- Seals the charge socket of a pool cleaner against 3 m of water (30 kPa). The owner opens it with a fingernail before each charge and must not be able to lose it.
- Datum: socket axis, on the floor of the cup round it.
- Socket: 5.7 mm bore, mouth 1.5 mm above the datum, 2 mm centre pin ending 0.5 mm below it.
- Cup: 15.8 x 20.8 mm at its floor, rim 6.7 mm above it.
- A 2.2 mm hole through the 2 mm thick floor, 8.6 mm from the axis along the cup's length; free space below it to 24 mm under the datum.
- Chlorine, sun, hundreds of openings.
- 30,000 a year.

Hundreds of openings and a push-in seal call for a rubber that keeps its spring in sun and chlorine: silicone, press moulded in one piece with its tether.

- **Stem:** 6.1 mm in the 5.7 mm bore, so it is squeezed by 0.2 mm all round, and depth only pushes it further in. It is hollow, 2.6 mm inside, to pass over the 2 mm pin.
- **Body:** 14.6 x 17.6 mm, filling most of the cup so that little dirt collects.
- **Lip:** it reaches about 1 mm past the cup's end, opposite the tether, and stands just above the rim. A nail gets under it there.
- **Tether:** a 1.8 mm tail with a 2.8 mm barb, to be pulled once through the 2.2 mm hole. A plain tapered end, 1.2 mm across at its tip, would jam after 1.6 mm, still inside the 2 mm floor, and leave nothing to pull by. So the taper runs on into a lead 1.8 mm across and 15 mm long: 14 mm of it shows below the floor, for pliers, when the taper meets the hole. The lead is cut off 3 mm below the barb's shoulder once the barb is through. With the plug shut, the tail then ends 19 mm under the datum, where 24 mm are free. The tether allows 14 mm of lift. The stem needs 5 mm to leave the socket, so the plug can then be bent aside.

The part in FreeCAD (millimetres):

```python
"""Port plug. Its stem seals in the socket's bore. A nail lifts the lip at its front, and the barbed tail keeps it on the cleaner."""

from math import cos, radians, sin, tan
import FreeCAD as App
import Part
from FreeCAD import Vector

PORT_W = 21
PORT_L = 26
PLUG_TOP, TETHER_Y, TETHER_D, TETHER_LIFT = 8.5, 8.6, 1.8, 14  # the port's plug, measured from its socket; the tether


def oblong(w, l, r, at=(0, 0), z=0, inset=0):
    """The wire of a rounded rectangle at z, anticlockwise, moved inward by inset."""
    x, y = w / 2 - r, l / 2 - r
    r -= inset
    arcs = []
    for i, j, start in ((1, -1, -90), (1, 1, 0), (-1, 1, 90), (-1, -1, 180)):
        centre = Vector(at[0] + i * x, at[1] + j * y, z)
        angles = [radians(start + step) for step in (0, 45, 90)]
        arcs.append([centre + Vector(r * cos(a), r * sin(a), 0) for a in angles])
    edges = []
    for arc, following in zip(arcs, arcs[1:] + arcs[:1]):
        edges.append(Part.Arc(*arc).toShape())
        edges.append(Part.LineSegment(arc[-1], following[0]).toShape())
    return Part.Wire(edges)


def pad(w, l, r, at, z0, z1, draft=1):
    """The oblong at z0, extruded to z1; it narrows on the way by its draft."""
    inset = abs(z1 - z0) * tan(radians(draft))
    return Part.makeLoft([oblong(w, l, r, at, z0), oblong(w, l, r, at, z1, inset)], True, True)


def turned(*profile):
    """The outline (radius, z) revolved about z."""
    points = [Vector(r, 0, z) for r, z in profile]
    face = Part.Face(Part.makePolygon(points + points[:1]))
    return face.revolve(Vector(0, 0, 0), Vector(0, 0, 1), 360)


lip, r, barb = PLUG_TOP - 1.2, TETHER_D / 2, -2 - TETHER_LIFT
lead = 15  # it pulls the barb through the cup's floor and is then cut off; it is drawn as moulded

plug = Part.Face(oblong(PORT_W - 6, PORT_L - 4.5, 7, (0, -0.8), lip)).extrude(Vector(0, 0, PLUG_TOP - lip))
plug = plug.makeFillet(0.6, [e for e in plug.Edges if e.CenterOfMass.z > PLUG_TOP - 0.01])

body = pad(PORT_W - 6.4, PORT_L - 8.4, 6.8, (0, 1), lip, 1.5, 1)
stem = turned((1.3, 0.2), (1.3, -3.5), (2.5, -3.5), (3.05, -2.5), (3.05, 2), (0, 2), (0, 0.2))
tail = turned((0, barb - 3 - lead), (r, barb - 3 - lead), (r, barb - 3), (r + 0.5, barb - 0.4), (r + 0.5, barb), (r, barb), (r, 2), (0, 2))
tail.translate(Vector(0, TETHER_Y, 0))

result = plug.fuse([body, stem, tail]).removeSplitter()
Part.show(result)
```
